Each middle track of a rubble robot has four wheels on fixed axles between two aluminium plates; this is the axle. Measured from the inner plate's face, the outer plate begins at 36 mm and is 2 mm thick. The inner plate is 3 mm thick and has a 6 mm seat, 1.5 mm deep. Both plates have a 4.3 mm hole on the axis. The axle takes either a plain acetal wheel with a 6.1 mm bore, 35.6 mm long, or ball bearings of 6 mm bore. A wheel presses on it with up to 350 N. Plain wheels run in grease, which is renewed only when the track is off, and grit is about. The yearly need is 96.

The axle also spaces the plates, so its length is set: 36 mm between them plus 1.5 mm in the seat, 37.5 mm in all. I turn it from 303 stainless, which cuts well and doesn't rust under old grease. At 5.98 mm diameter it slides into the bearings.

A 3.3 mm hole runs right through and is tapped M4 for 8 mm at each end, so a short screw through each plate holds it.

Grease needs a store. A pocket 10 mm long and 0.3 mm deep round the middle holds it, and the wheel covers the pocket and bears on the lands either side. Half the load, 175 N, then acts about 6.6 mm from each plate and bends the axle with 1,155 N mm. The pocket is the weakest section, with a modulus of 13.1 mm3, so the stress is 88 MPa.

The part in FreeCAD (millimetres):

```python
"""Wide axle."""

import FreeCAD as App
import Part
from FreeCAD import Vector

BELT = 32  # width of a track
LEAD_IN = 0.3
PITCH = {2: 0.4, 2.5: 0.45, 3: 0.5, 4: 0.7, 5: 0.8, 6: 1}
BELT_SIDE = 2  # between a track and each plate
AXLE_D = 6
AXLE_PLAY = 0.02
AXLE_SEAT = 1.5
AXLE_THREAD = 8
GREASE_L, GREASE_DEPTH, GREASE_RAMP = 10, 0.3, 1  # a pocket round the axle's middle
Z = Vector(0, 0, 1)

# Between the inner and the outer plate.
gap = BELT + 2 * BELT_SIDE

# Holds the PTFE grease that a roller or idler runs in. The wheel covers it and bears on the lands, under its rims
r = (AXLE_D - AXLE_PLAY) / 2
low = (gap - GREASE_L) / 2
high = gap - low
grease_pocket = [
    (r, low),
    (r - GREASE_DEPTH, low + GREASE_RAMP),
    (r - GREASE_DEPTH, high - GREASE_RAMP),
    (r, high),
]

profile = [
    (0, -AXLE_SEAT),
    (r - LEAD_IN, -AXLE_SEAT),
    (r, -AXLE_SEAT + LEAD_IN),
    *grease_pocket,
    (r, gap - LEAD_IN),
    (r - LEAD_IN, gap),
    (0, gap),
    (0, -AXLE_SEAT),
]
section = Part.Face(Part.makePolygon([Vector(x, 0, z) for x, z in profile]))
axle = section.revolve(Vector(0, 0, 0), Z, 360)

bottom = Vector(0, 0, -AXLE_SEAT)
axle = axle.cut(Part.makeCylinder((4 - PITCH[4]) / 2, gap + AXLE_SEAT, bottom, Z))
axle = axle.cut(Part.makeCylinder(4 / 2, AXLE_THREAD, Vector(0, 0, gap - AXLE_THREAD), Z))
axle = axle.cut(Part.makeCylinder(4 / 2, AXLE_THREAD, bottom, Z))

result = axle
Part.show(result)
```
